A floor-cleaning robot can be walked by a loop handle whose two legs, 34 mm steel tubes, slide out by 60 mm, and each leg runs in one of these pieces on the flank of a steel bracket, whose 5 mm cheek has its face 22 mm from the leg's axis. A knob with an M8 stud clamps the leg through the cheek, and 6 mm cross pins, which stand out 5 mm on each side of the leg 111 mm apart, must strike the piece's ends to limit the travel. With the handle out, the grip is 275 mm above the piece's upper end and each leg is pushed square to its length with 172 N; the place is indoors and sometimes splashed, and 400 are needed a year.

The travel settles the length. Pins 111 mm apart, less one pin's diameter and the 60 mm travel, leave 45 mm.

I turn the guide from S235 tube, since it is mostly hole, and weld it to the bracket. Its outside is 44 mm, so it just touches the cheek 22 mm from the leg's axis. The bore is 34.5 mm, which lets a painted leg slide, and the knob takes up the play.

That leaves a wall of 4.75 mm. The pins stand out by 5 mm, so they land on the whole end face. The M8 thread runs through wall and cheek together and has 9.75 mm to hold in. It is tapped after welding so that both stay in line.

The push loads the upper end with 172 x 320 / 45 = about 1,220 N, which a closed ring of this wall carries. Both ends have a 0.5 mm chamfer inside and out, so they do not scrape the leg.

The part in FreeCAD (millimetres):

```python
"""Handle guide. A star knob in its side clamps the handle's leg"""

import FreeCAD as App
import Part
from FreeCAD import Vector

AFT = Vector(1, 0, 0)
HANDLE_D = 34
GUIDE_L = 45
GUIDE_D = 44

bore = HANDLE_D + 0.5
guide = Part.makeCylinder(GUIDE_D / 2, GUIDE_L).cut(Part.makeCylinder(bore / 2, GUIDE_L))
rims = [e for e in guide.Edges if isinstance(e.Curve, Part.Circle)]
guide = guide.makeChamfer(0.5, rims)

# 8 deep from the outside, and 1 beyond it for a clean cut
guide = guide.cut(Part.makeCylinder(8 / 2, 8 + 1, Vector(GUIDE_D / 2 - 8, 0, GUIDE_L / 2), AFT))

result = guide
Part.show(result)
```
